On each side of a walking toy, a crank must be held off the frame connector that the drive shaft passes through. The shaft is 6.2 mm thick. From the connector's outer face to the crank's inner face is 6.4 mm, and two of these pieces, threaded on side by side, fill that gap. Our building system fixes their length at 3.03 mm, so that two take up no more than one 6.15 mm connector. The connector's face is solid from 3.2 to 4.55 mm off the shaft's axis, and a gate pocket in it begins at 5.1 mm. The shaft turns at up to 74 rpm with only light end thrust. Four go in each kit, making 400,000 a year.

With the length given, what is left is the bearing ring. An outside of 9.3 mm covers the connector's solid hub ring, which ends at 9.1 mm, and stays 0.45 mm inside the gate pocket. The bore is 6.4 mm, so the piece slips over the shaft with 0.2 mm of play. Two together measure 6.06 mm and leave about 0.3 mm of end play in the gap.

Acetal runs dry at this speed. The piece is moulded with its parting line round the waist and a tapered core pin from each side, with 0.6 degrees of draft each way. It has no right or wrong way round, which matters when a child threads it on. The gate sits on the waist, so neither running face carries a mark.

The model, in CadQuery:

```python
"""Shaft spacer."""

import math
import cadquery as cq

rod = 6.2
PLAY = 0.2
LEAST_DRAFT = 0.6
SHAFT_SPACER_D, SHAFT_SPACER = 9.3, 3.03
length = SHAFT_SPACER
outside = SHAFT_SPACER_D

outer_r = outside / 2
bore_r = (rod + PLAY) / 2
draft = length / 2 * math.tan(math.radians(LEAST_DRAFT))

# Half section: the wall is thickest at mid-length and drafts towards both ends
result = (
    cq.Workplane("XZ")
    .polyline([
        (bore_r + draft, -length / 2),
        (outer_r - draft, -length / 2),
        (outer_r, 0),
        (outer_r - draft, length / 2),
        (bore_r + draft, length / 2),
        (bore_r, 0),
    ])
    .close()
    .revolve(360, (0, 0, 0), (0, 1, 0))
)
```
